A plastic roller in the tip of each leg lets a heavy welding column be towed, and it turns on this axle, of which 160 are needed a year. From the leg's mid-plane, the outer faces of its two 6 mm walls lie 60 mm to each side, though welding and paint can make the leg 1 mm wider in all; the walls have 14.3 mm holes, and the roller between them is 106 mm long with a 14.2 mm bore. On an uneven floor, with the column loaded, one roller can carry 3.5 kN, and the axle must come out with simple tools when a roller wears.

The holes ask for a 14 mm pin. The roller spreads 3.5 kN between walls whose middles are 114 mm apart, so the moment is 3,500 × (2 × 114 − 106) / 8 = 53,000 N mm. On 269 mm³ that is 198 MPa: too near yield for mild steel, comfortable for bright C45.

It is turned from bar, 129 mm long, with 0.8 mm chamfers that help it into the holes. A 10 mm groove near each end takes an E-clip, so the pin comes out with a screwdriver. The grooves' inner edges stand 60.7 mm from the middle. That gives 1.4 mm of play in all, which a leg 1 mm over width still leaves free. Both grooves lie outside the walls, where the pin carries no bending, so their smaller section does no harm.

CAD program (build123d, mm):

```python
"""Leg axle."""

import math
from build123d import *

LEG_W = 120
CASTOR_PIN = 14
CASTOR_PLAY = 0.7  # between the leg and each E-clip, which takes up the welded leg's width and its coat


def bends(points, closed=True):
    """For each corner (point, radius): where its arc starts, passes and ends."""
    out = []
    for k, (p, r) in enumerate(points):
        if not r or not closed and k in (0, len(points) - 1):
            out.append((p, None, p))
            continue
        a, b = (points[k - 1][0] - p).normalized(), (points[(k + 1) % len(points)][0] - p).normalized()
        half = math.acos(max(-1, min(1, a.dot(b)))) / 2
        out.append((p + a * (r / math.tan(half)), p + (a + b).normalized() * (r / math.sin(half) - r), p + b * (r / math.tan(half))))
    return out


def outline(points):
    """A face inside corners (x, y) or (x, y, radius)."""
    corners, edges = bends([(Vector(p[0], p[1]), p[2] if len(p) > 2 else 0) for p in points]), []
    for (a, mid, b), (c, _, _) in zip(corners, corners[1:] + corners[:1]):
        if mid is not None:
            edges.append(Edge.make_three_point_arc(a, mid, b))
        if (c - b).length > 1e-6:
            edges.append(Edge.make_line(b, c))
    face = Face(Wire(edges))
    return face if face.normal_at().Z > 0 else -face


def spin(points, mode=Mode.ADD, at=Location()):
    """Revolves corners (radius, z[, edge radius]) about z."""
    add(at * Solid.revolve(Plane.XZ * outline(points), 360, Axis.Z), mode=mode)


def both(v):
    return (-v, v)


def pin_section(d, z0, z1, edge=0.8):
    return [(0, z0), (d / 2 - edge, z0), (d / 2, z0 + edge), (d / 2, z1 - edge), (d / 2 - edge, z1), (0, z1)]


LEG_CLIP_Y, LEG_CLIP_T, LEG_CLIP_D = LEG_W / 2 + CASTOR_PLAY, 1.2, 10  # E-clip DIN 6799 10
LEG_AXLE, LEG_GROOVE_W = pin_section(CASTOR_PIN, *both(LEG_W / 2 + 4.5)), LEG_CLIP_T + 0.05

with BuildPart() as part:
    spin(LEG_AXLE)
    for side in both(1):
        near, far = side * LEG_CLIP_Y, side * (LEG_CLIP_Y + LEG_GROOVE_W)
        spin([(LEG_CLIP_D / 2, near), (CASTOR_PIN, near), (CASTOR_PIN, far), (LEG_CLIP_D / 2, far)], Mode.SUBTRACT)

result = part.part
```
